Between a drone's motor bell and its propeller goes a seat that centres the bell on the shaft and lifts the blades clear of the bell. Zero is the bell's top face.

The bell has a 17 mm bore, 5 deep, and four M3 threads on a 24 circle. The shaft measures 10.03 mm above a 15.5 mm collar, whose top is at -11. It ends at 13.5, inside the propeller's 10.2 mm bore, and so centres the propeller itself. The propeller is clamped by M3 screws that pass through it and the seat into the bell.

Left-handed and right-handed propellers look alike, and a mix-up would crash the craft. Each has a hole for a 3 mm pin at radius 14, 16° to one side or the other of the line square to its blades; the screws sit at 45° to that line. One seat must serve both hands. Torque 4.3 N m, lift 120 N. 1,200 a year.

Everything here depends on running true, so the seat is turned from 6061-T6, with spigot, shoulder and reamed bore in one chucking.

A flange 36 mm across and 9 mm thick lies on the bell and raises the propeller by those 9 mm. Below it a 17.03 mm spigot presses into the bell and runs on down to the shaft's collar at -11. The bore is therefore 20 mm long on a 10 mm shaft, which holds the propeller square, and 0.03 mm of interference fixes it.

Four 3.4 mm holes let the screws through to the bell, so they clamp the whole stack and carry the torque.

There are two 3 mm pin holes, one on each side of the middle. The assembler presses a pin into the one for that motor's hand, and the wrong propeller then can't sit down.

CAD program (CadQuery, mm):

```python
"""Propeller seat. The bell's top face, the brief's zero, lies at z = 80 here."""

import math
import cadquery as cq

SIDES = (-1, 1)
CLEAR = {3: 3.4, 4: 4.5, 5: 5.5}  # clearance holes
BELL_TOP = 80
BASE_TOP = 66
SHAFT_COLLAR_H = 3
SHAFT_PILOT = 10
PRESS = 0.03
SEAT_D, SEAT_TOP, SEAT_SPIGOT, PROP_BOLTS = 36, 89, 17, 24
KEY_D = 3
KEY_R = 14
KEY_SKEW = 16


def ring(diameter, count, start=0):
    turns = [math.radians(start + k * 360 / count) for k in range(count)]
    return [(diameter / 2 * math.cos(t), diameter / 2 * math.sin(t)) for t in turns]


def turned(profile):
    """A round piece, from the (radius, z) corners of its half section."""
    return cq.Workplane("XZ").polyline(profile).close().revolve(360, (0, 0, 0), (0, 1, 0))


def key_place(hand):
    return ring(2 * KEY_R, 1, 90 - hand * KEY_SKEW)[0]


r, spigot, bore, low = SEAT_D / 2, (SEAT_SPIGOT + PRESS) / 2, SHAFT_PILOT / 2, BASE_TOP + SHAFT_COLLAR_H
seat = (
    turned([
        (bore + 0.6, low),
        (spigot - 0.5, low),
        (spigot, low + 0.5),
        (spigot, BELL_TOP),
        (r, BELL_TOP),
        (r, SEAT_TOP - 0.5),
        (r - 0.5, SEAT_TOP),
        (bore, SEAT_TOP),
        (bore, low + 0.6),
    ])
    .faces(">Z").workplane(origin=(0, 0, SEAT_TOP))
    .pushPoints(ring(PROP_BOLTS, 4, 45))
    .hole(CLEAR[3])
    .faces(">Z").workplane(origin=(0, 0, SEAT_TOP))
    .pushPoints([key_place(hand) for hand in SIDES])
    .hole(KEY_D)
)

result = seat
```
